- Swings a measuring wheel on to the plate and houses its sensor, sealed to IP67.
- Datum: the pivot at the carriage's face; x toward the wheel's axis, z outward.
- Pivot: a shoulder screw, 5 mm across and 12 mm long. A torsion spring of 9.8 mm bore fills z 0.1 to 6.2 round it, and pushes on a 3 mm pin at x 16.
- A fixed 5 mm pin, 12 mm from the pivot at 215°, must limit the swing to ±7°.
- Wheel axis: x 48. The wheel, 50 mm across, fills z 0.6 to 3.6. Its shaft has a 5 mm journal with a 3.5 x 1 O-ring at z 5.5, then two 3 x 7 x 3 bearings from z 7.
- Board: 22 x 16 x 1 mm, its middle at x 45, its sensor facing the shaft's magnet, which ends at z 17.
- Cable gland: M6 x 0.75. A flat cover closes the outside.
- Wheel force 3 N; 100 a year.

Seal, bearings and sensor have to share one axis, so arm and case are one piece, milled from 6061-T6 and anodised.

- **Pivot:** a 5.05 mm bore, 11.7 mm long, leaves 0.3 mm of end play on the screw. The 9 mm boss stands inside the spring.
- **Swing:** an 8 mm hole round the 5 mm pin leaves 1.5 mm each way; at 12 mm radius that is 7°.
- **Shaft:** a 7.03 mm seat, 6 mm deep, takes both bearings with room for adhesive. In front of it, a 5.2 mm bore squeezes the O-ring by 15%, with a 30° lead-in so the ring is not cut.
- **Case:** 41 × 25 mm with round ends. The board rests on a ledge at z 19.5, above the sensor room, 2.5 mm off the magnet.
- **Cover:** the rim has a groove 2.2 mm wide and 1.15 mm deep. A 1.5 mm cord is squeezed 0.35 mm when the cover lands on metal. Two M2 threads lie outside the seal.

The gland enters from the flank, clear of the wheel.

CAD program (FreeCAD, mm):

```python
"""Encoder arm. Swing arm and case in one: seal bore and bearing seat lie on one axis, the middle of the sensor room and the board's ledge 3 nearer the pivot."""

import math
import FreeCAD as App
import Part
from FreeCAD import Vector

LEAD_IN = 0.3  # chamfer on bores, pins and spigots
EDGE = 0.5  # chamfer on the rims of the carriage's wheels
BEARING_GLUE = 0.03
RUN = 0.05  # a running shaft is so much smaller than its bore
PITCH = {2: 0.4, 3: 0.5, 4: 0.7, 5: 0.8, 6: 1}  # ISO metric coarse
RUN_OUT = 3  # pitches of tap drill beyond a blind thread
DOWEL = 3
FOLD = 3
HINGE_Z = 2.5
CARRIAGE_X, CARRIAGE_W = 148, 35
WHEEL_Z = -52
WHEEL_D = 45
POLE_T = 4
MAGNET_T = 15
WHEEL_W = MAGNET_T + 2 * POLE_T
ENCODER_PIVOT, ENCODER_L, ENCODER_STOP_R, ENCODER_PIN_X = (-16, -21.5), 48, 12, 16
ENCODER_STOP_HOLE = 8
ENCODER_WHEEL_D, ENCODER_WHEEL_Z = 50, (0.6, 3.6)  # 2000 steps a turn: 12.7 a millimetre
ENCODER_BOLT, ENCODER_END_PLAY = (5, 12), 0.3  # the shoulder screw, tightened to 0.8 N m
ENCODER_ARM_Z, ENCODER_ARM_W, ENCODER_BOSS_D, ENCODER_NOSE, ENCODER_BLEND = (7, ENCODER_BOLT[1] - ENCODER_END_PLAY), 12, 9, (11, 4), 4.5
ENCODER_BEARING = (3, 7, 3)  # 683
SEAL_BORE, SEAL_LEAD_IN, SEAL_LEAD_ANGLE = 5.2, 0.4, 30
CASE_W, CASE_L, CASE_SHIFT, CASE_FLOOR, CASE_TOP = 25, 41, -3, 13, 22.5
BOARD_L, BOARD_W, BOARD_T, BOARD_R, BOARD_PLAY, BOARD_LEDGE, SOLDER_ROOM = 22, 16, 1, 2.6, 0.2, 1, 2
CASE_SCREWS = [CASE_SHIFT + x for x in (-16.5, 16.5)]
CASE_THREAD = 4
GASKET_GROOVE_W = 2.2
GASKET_GROOVE_DEEP = 1.15
GASKET_WALL = 0.8
CABLE_GLAND_X = -5
CABLE_GLAND_THREAD = (6, 0.75, 4.5)


def sin(degrees):
    return math.sin(math.radians(degrees))


def cos(degrees):
    return math.cos(math.radians(degrees))


def tan(degrees):
    return math.tan(math.radians(degrees))


def polar(centre, radius, degrees):
    return centre[0] + radius * cos(degrees), centre[1] + radius * sin(degrees)


HINGE_HEIGHT = (CARRIAGE_X + WHEEL_W / 2 - EDGE) * sin(FOLD) + (HINGE_Z - WHEEL_Z + WHEEL_D / 2) * cos(FOLD)


def plate_z(x):
    """The plate's surface: x outward from the scanner's centre hinge, z from the middle of its crossbar."""
    return HINGE_Z - (HINGE_HEIGHT - x * sin(FOLD)) / cos(FOLD)


ENCODER_DROP = ENCODER_PIVOT[1] - plate_z(CARRIAGE_X + CARRIAGE_W / 2 + ENCODER_WHEEL_Z[1] - LEAD_IN) - ENCODER_WHEEL_D / 2
ENCODER_SLOPE = math.degrees(math.asin(ENCODER_DROP / ENCODER_L))
ENCODER_STOP = polar((0, 0), ENCODER_STOP_R, 180 + ENCODER_SLOPE)  # the frame's pin, seen from the arm


def turned(*points):
    """A solid of revolution about z, from (radius, z) points."""
    outline = [Vector(r, 0, z) for r, z in points]
    face = Part.Face(Part.makePolygon(outline + outline[:1]))
    return face.revolve(Vector(0, 0, 0), Vector(0, 0, 1), 360)


def tapped(d, depth):
    """A blind tapped hole along -z: the thread at its major diameter, and the tap drill beyond it."""
    core, end = d - PITCH[d], depth + RUN_OUT * PITCH[d]
    return turned((0, 0), (0, -end), (core / 2, -end), (core / 2, -depth), (d / 2, -depth), (d / 2, 0))


def reamed(d, depth, through=False, lead=LEAD_IN, angle=45):
    """A hole along -z with a lead-in at its mouth, or at both."""
    long = lead / tan(angle)
    far = [(d / 2 + lead, -depth), (d / 2, long - depth)] if through else [(d / 2, -depth)]
    return turned((0, 0), (0, -depth), *far, (d / 2, -long), (d / 2 + lead, 0))


def upright(shape):
    """The straight edges parallel to z."""
    return [e for e in shape.Edges if isinstance(e.Curve, Part.Line) and abs(e.Curve.Direction.z) > 0.99]


def corner(shape, *points):
    """The upright edges that lie nearest to these points."""
    edges = upright(shape)
    return [min(edges, key=lambda e: math.hypot(e.CenterOfMass.x - p[0], e.CenterOfMass.y - p[1])) for p in points]


def slot(a, b, radius, bottom, top):
    """Two circles and the tangents between them."""
    way = math.degrees(math.atan2(b[1] - a[1], b[0] - a[0]))

    def at(centre, degrees):
        return Vector(*polar(centre, radius, way + degrees), bottom)

    outline = [
        Part.LineSegment(at(a, -90), at(b, -90)),
        Part.Arc(at(b, -90), at(b, 0), at(b, 90)),
        Part.LineSegment(at(b, 90), at(a, 90)),
        Part.Arc(at(a, 90), at(a, 180), at(a, -90)),
    ]
    return Part.Face(Part.Wire([e.toShape() for e in outline])).extrude(Vector(0, 0, top - bottom))


CASE_AT = (ENCODER_L + CASE_SHIFT, 0)
BOARD_Z = CASE_TOP - SOLDER_ROOM - BOARD_T
CABLE_GLAND_AT = (ENCODER_L + CABLE_GLAND_X, CASE_W / 2, (CASE_FLOOR + BOARD_Z) / 2)


def rounded_block(length, width, radius, bottom, height):
    """A block in the middle of the case, with rounded corners."""
    block = Part.makeBox(length, width, height, Vector(CASE_AT[0] - length / 2, CASE_AT[1] - width / 2, bottom))
    return block.makeFillet(radius, upright(block))


def round_the_board(margin, bottom, height):
    return rounded_block(BOARD_L + 2 * margin, BOARD_W + 2 * margin, BOARD_R, bottom, height)


def round_the_opening(margin, bottom, height):
    return rounded_block(BOARD_L + 2 * (BOARD_PLAY + margin), BOARD_W + 2 * (BOARD_PLAY + margin), BOARD_R + margin, bottom, height)


def case(bottom, top):
    reach = (CASE_L - CASE_W) / 2
    return slot((CASE_AT[0] - reach, 0), (CASE_AT[0] + reach, 0), CASE_W / 2, bottom, top)


low, high = ENCODER_ARM_Z
arm = case(low, high)
for end in (CASE_AT, ENCODER_STOP):
    arm = arm.fuse(slot((0, 0), end, ENCODER_ARM_W / 2, low, high))
arm = arm.removeSplitter()
arm = arm.makeFillet(ENCODER_BLEND, corner(arm, (ENCODER_ARM_W / 4, -ENCODER_ARM_W / 2), *[(CASE_AT[0] - CASE_L / 2, way * ENCODER_ARM_W / 2) for way in (1, -1)]))
arm = arm.fuse(case(high, CASE_TOP)).removeSplitter()
arm = arm.fuse(Part.makeCylinder(ENCODER_BOSS_D / 2, low))
arm = arm.fuse(Part.makeCylinder(ENCODER_NOSE[0] / 2, low - ENCODER_NOSE[1], Vector(ENCODER_L, 0, ENCODER_NOSE[1])))
arm = arm.removeSplitter()

for floor, margin in ((BOARD_Z, BOARD_PLAY), (CASE_FLOOR, -BOARD_LEDGE / 2)):  # the board's bed, and the sensor room
    arm = arm.cut(round_the_board(margin, floor, CASE_TOP))

# the O-ring's groove
groove_z = CASE_TOP - GASKET_GROOVE_DEEP
groove = round_the_opening(GASKET_WALL + GASKET_GROOVE_W, groove_z, GASKET_GROOVE_DEEP)
groove = groove.cut(round_the_opening(GASKET_WALL, groove_z, GASKET_GROOVE_DEEP))
arm = arm.cut(groove)

bearing_seat = reamed(ENCODER_BEARING[1] + BEARING_GLUE, CASE_FLOOR - low)
arm = arm.cut(bearing_seat.translated(Vector(ENCODER_L, 0, CASE_FLOOR)))
seal_bore = reamed(SEAL_BORE, low, lead=SEAL_LEAD_IN, angle=SEAL_LEAD_ANGLE)
seal_bore = seal_bore.rotated(Vector(0, 0, 0), Vector(1, 0, 0), 180)
arm = arm.cut(seal_bore.translated(Vector(ENCODER_L, 0, ENCODER_NOSE[1])))
arm = arm.cut(reamed(ENCODER_BOLT[0] + RUN, high, through=True).translated(Vector(0, 0, high)))
arm = arm.cut(Part.makeCylinder(ENCODER_STOP_HOLE / 2, high + 1, Vector(*ENCODER_STOP, 0)))
arm = arm.cut(Part.makeCylinder(DOWEL / 2, high + 1, Vector(ENCODER_PIN_X, 0, 0)))
for x in CASE_SCREWS:
    arm = arm.cut(tapped(2, CASE_THREAD + 1).translated(Vector(ENCODER_L + x, 0, CASE_TOP)))
arm = arm.cut(Part.makeCylinder(CABLE_GLAND_THREAD[0] / 2, CASE_W / 4, Vector(*CABLE_GLAND_AT), Vector(0, -1, 0)))  # M6 x 0.75

result = arm
Part.show(result)
```
